Second shaft of a toy's gearbox: it takes the drive from a single-start worm and passes it to a spur gear. It turns freely on a fixed 2 mm steel pin between two housing faces 11.2 mm apart. Measured along the pin from the middle between them, the worm's axis crosses at 0, 7.5 mm from the pin; the worm is module 0.5 with a 5 mm pitch diameter, and the reduction there is 20:1. The spur gear has 30 teeth of module 0.5, lies 11 mm away, and its face runs from −5.4 to −3.7 mm. Speed is 550 rpm; torque reaches 15 mN·m when the toy is held. Greased, indoors, 200,000 a year.

Both meshes follow from the distances: 20 teeth for the worm, and 2 × 11/0.5 − 30 = 14 for the pinion. I mould the two in one piece, so no joint has to carry the torque. Acetal is used because it slides on the steel pin and the worm with little wear.

The worm's lead angle is only atan(1.57/(π × 5)) = 5.7°, so the wheel's teeth stay straight and the mould opens without turning. The contact is narrow in return. The wheel is 3 mm wide, centred on the worm.

The pinion runs on to −5.4 mm and covers the spur gear's full 1.7 mm. At 15 mN·m its tooth carries 15/3.5 = 4.3 N, about 4.3/(0.5 × 1.7 × 0.28) = 18 MPa. A 4.2 mm hub on the other side brings the length to 10.8 mm, with 0.4 mm of end play. The bore is 2.15 mm at the middle and opens slightly toward both ends, for draft.

CAD program (build123d, mm):

```python
"""Worm wheel."""

from math import acos, cos, degrees, pi, radians, tan
from build123d import *

DRAFT = 1
MODULE = 0.5
BACKLASH = 0.07
WORM_WHEEL_TEETH = 20
PINION_TEETH = 14
GEAR_HALF = 5.4
GEAR_FACE = 3
GEAR_HUB_D = 4.2
GEAR_BORE = 2.15


def teeth(module, count, backlash):
    """Outline of a 20 degree involute gear with a tooth on +X."""
    pitch = module * count / 2
    base, tip, root = pitch * cos(radians(20)), pitch + module, pitch - 1.25 * module
    involute = lambda r: tan(acos(base / r)) - acos(base / r)
    half = lambda r: degrees((pi * module / 2 - backlash) / (2 * pitch) + involute(pitch) - involute(max(r, base)))
    at = lambda r, angle: Vector(r, 0).rotate(Axis.Z, angle)
    step = 360 / count
    with BuildSketch() as outline:
        with BuildLine():
            for a in (k * step for k in range(count)):
                for hand in (-1, 1):
                    ThreePointArc(*[at(r, a + hand * half(r)) for r in (base, (base + tip) / 2, tip)])
                    Line(at(root, a + hand * half(root)), at(base, a + hand * half(base)))
                Line(at(tip, a - half(tip)), at(tip, a + half(tip)))
                Line(at(root, a + half(root)), at(root, a + step - half(root)))
        make_face()
    return outline.sketch


def taper(d, length, angle=DRAFT / 2):
    """A round boss or hole with draft: d across at Z = 0, and narrower toward Z = length."""
    with BuildPart() as boss:
        with BuildSketch(Plane.XZ):
            Polygon((0, 0), (d / 2, 0), (d / 2 - abs(length) * tan(radians(angle)), length), (0, length), align=None)
        revolve(axis=Axis.Z)
    return boss.part


with BuildPart() as gear:
    add(taper(GEAR_HUB_D, GEAR_HALF))
    extrude(teeth(MODULE, WORM_WHEEL_TEETH, BACKLASH), GEAR_FACE / 2, both=True)
    extrude(teeth(MODULE, PINION_TEETH, BACKLASH), -GEAR_HALF)
    for length in (-GEAR_HALF, GEAR_HALF):
        add(taper(GEAR_BORE, length, -DRAFT / 2), mode=Mode.SUBTRACT)

result = gear.part
```
